- Closes the top of an air cylinder and stops its piston. Datum: the barrel's top end on the cylinder axis; z up.
- Barrel: bore 100, outside 106, sealed by a 95 × 3 O-ring.
- Four M8 tie rods on an 84 square, ending at z 30; their nuts should not stand out.
- Piston stops at z −8. Its 34 mm cushion sleeve and rod end go on to z 24, through a 34 × 44 × 5 seal.
- Cushion needle: M8 × 1, with a 10 mm sealed head and an 11 mm circlip, adjusted from the port side. It throttles air from the piston room to the port.
- G1/2 port on the +x side.
- Air 9 bar, 7.1 kN on the cap; at most 125 wide.
- 1,500 a year.

A356 in a gravity die suits the volume and saves cutting the cap from solid. The cap is 111 square and 32 thick. Three pockets, 24 deep, take out heavy metal that would shrink and go porous. The fourth side stays solid for the port and needle.

A 99.9 spigot, 8 long, centres the barrel and carries the O-ring; its rim stops the piston. The middle has a 38 bore, up to z 26, for the sleeve, with the seal groove near its mouth. The port opens into this bore. Once the sleeve enters the seal, air round it can leave only up a 3 mm hole, past the needle and through a 4 mm hole into the bore.

Port and needle lie side by side, at y −13 and +15, so that their holes do not meet. The tie-rod nuts sit in wells 20 across and 13 deep, below the top face.

The part in CadQuery (millimetres):

```python
"""Upper cap. The barrel's shoulder is z = 0."""

from math import radians, tan
import cadquery as cq

CAST_R = 3
TIE_SQUARE = 84
CAP_W = 111
CAP_H = 32
CAP_R = 6
CAP_EDGE = 1
CAP_DRAFT = 1
CORE_DRAFT = 3
TOP_PORT_Y = -13
NEEDLE_AT = (15, 11)
PORT_D = 20.96
PORT_DEPTH = 14.5
PORT_SEAT = 28
PORT_SINK = 1.5
PORT_CORE = (19, 22)
AIRWAY = (10, 50)
SPIGOT_D = 99.9
SPIGOT_H = 8
RIM_D = 84
BARREL_GROOVE = (95.2, 2.5, 6.5)
NUT_WELL_D = 20
NUT_WELL_H = 13
POCKET, POCKET_AT, POCKET_H = (22, 46), 36, 24
CUSHION_D, CUSHION_TOP, CUSHION_SEAL, CUSHION_SEAL_AT, DISH_D, DISH_H = 38, 26, (44, 5), -4, 76, 1
NEEDLE_D, NEEDLE_BORE_L, NEEDLE_THREAD, NEEDLE_TAP_L, NEEDLE_ROOM_L, JET_D, JET_L, BLEED = 10, 18, 8, 11, 33, 4, 48, (25, 3)
NEEDLE_MOUTH = (11, 4.5, 60)
CIRCLIP_GROOVE = (11.4, 1.5, 2.6)
NEEDLE_PITCH = 1
CLEAR = {8: 9, 10: 11}
BREAK = 0.5
CAP_X = CAP_W / 2


def turned(*points):
    """A solid of revolution about z through (diameter, z) points."""
    return cq.Workplane("XZ").polyline([(d / 2, z) for d, z in points]).close().revolve(360, (0, 0, 0), (0, 1, 0))


def ring(bore, outside, start, end):
    return turned((bore, start), (outside, start), (outside, end), (bore, end))


def drill_point(d, angle):
    return d / 2 / tan(radians(angle / 2))


def drilling(*steps):
    """A stepped hole down from z = 0. Each step is (diameter, depth) if its floor is flat, or (diameter, depth, point angle)."""
    points, z = [(0, 0)], 0
    for (d, depth, *angle), (after, *_) in zip(steps, [*steps[1:], (0,)]):
        points += [(d, z), (d, -depth)]
        z = -depth - (drill_point(d - after, *angle) if angle else 0)
    return turned(*points, (0, z))


def spigot():
    """It centres the barrel, and stands on z = 0."""
    root, start, end = BARREL_GROOVE
    return turned((0, 0), (SPIGOT_D, 0), (SPIGOT_D, start), (root, start), (root, end), (SPIGOT_D, end), (SPIGOT_D, SPIGOT_H - BREAK), (SPIGOT_D - 2 * BREAK, SPIGOT_H), (0, SPIGOT_H))


def cap_square(height=CAP_H):
    return (
        cq.Workplane("XY")
        .sketch().rect(CAP_W, CAP_W).vertices().fillet(CAP_R).finalize()
        .extrude(height, taper=CAP_DRAFT)
    )


def upper_cap_casting():
    pocket = (
        cq.Workplane("XY")
        .sketch().rect(*POCKET).vertices().fillet(CAP_R).finalize()
        .extrude(-POCKET_H, taper=CORE_DRAFT)
    )
    floor = CAP_H - POCKET_H
    return (
        cap_square()
        .faces(">Z").edges().fillet(CAP_EDGE)
        .copyWorkplane(cq.Workplane("XY", origin=(0, 0, CAP_H)))
        .polarArray(POCKET_AT, 90, 180, 3)
        .eachpoint(lambda loc: pocket.val().moved(loc), True, "cut")
        .edges(cq.selectors.BoxSelector((-CAP_W, -CAP_W, floor - 0.1), (CAP_W, CAP_W, floor + 0.1)))
        .fillet(CAST_R)
    )


seal_d, seal_h = CUSHION_SEAL
cap = upper_cap_casting().union(spigot().rotate((0, 0, 0), (1, 0, 0), 180))
cap = cap.cut(
    turned((0, -SPIGOT_H), (RIM_D, -SPIGOT_H), (DISH_D, DISH_H - SPIGOT_H), (CUSHION_D, DISH_H - SPIGOT_H), (CUSHION_D, CUSHION_SEAL_AT), (seal_d, CUSHION_SEAL_AT),
           (seal_d, CUSHION_SEAL_AT + seal_h), (CUSHION_D, CUSHION_SEAL_AT + seal_h), (CUSHION_D, CUSHION_TOP), (0, CUSHION_TOP))
)
cap = (
    cap.copyWorkplane(cq.Workplane("XY", origin=(0, 0, CAP_H)))
    .rarray(TIE_SQUARE, TIE_SQUARE, 2, 2)
    .cboreHole(CLEAR[8], NUT_WELL_D, NUT_WELL_H)
)

port = drilling((PORT_SEAT, PORT_SINK), (PORT_D, PORT_SINK + PORT_DEPTH), (*PORT_CORE, 140), (*AIRWAY, 140))
cap = cap.cut(port.rotate((0, 0, 0), (0, 1, 0), 90).translate((CAP_X, TOP_PORT_Y, CAP_H / 2)))

needle = drilling(NEEDLE_MOUTH, (NEEDLE_D, NEEDLE_BORE_L), (NEEDLE_THREAD, NEEDLE_BORE_L + NEEDLE_TAP_L), (NEEDLE_THREAD - NEEDLE_PITCH, NEEDLE_ROOM_L, 140), (JET_D, JET_L - 0.5, 140))
circlip = ring(NEEDLE_D, CIRCLIP_GROOVE[0], -CIRCLIP_GROOVE[2], -CIRCLIP_GROOVE[1])
for tool in (needle, circlip):
    cap = cap.cut(tool.rotate((0, 0, 0), (0, 1, 0), 90).translate((CAP_X, *NEEDLE_AT)))

# the cushion's air leaves through this hole, past the needle
bleed = cq.Workplane("XY", origin=(BLEED[0], NEEDLE_AT[0], -SPIGOT_H)).circle(BLEED[1] / 2).extrude(SPIGOT_H + NEEDLE_AT[1])
result = cap.cut(bleed)
```
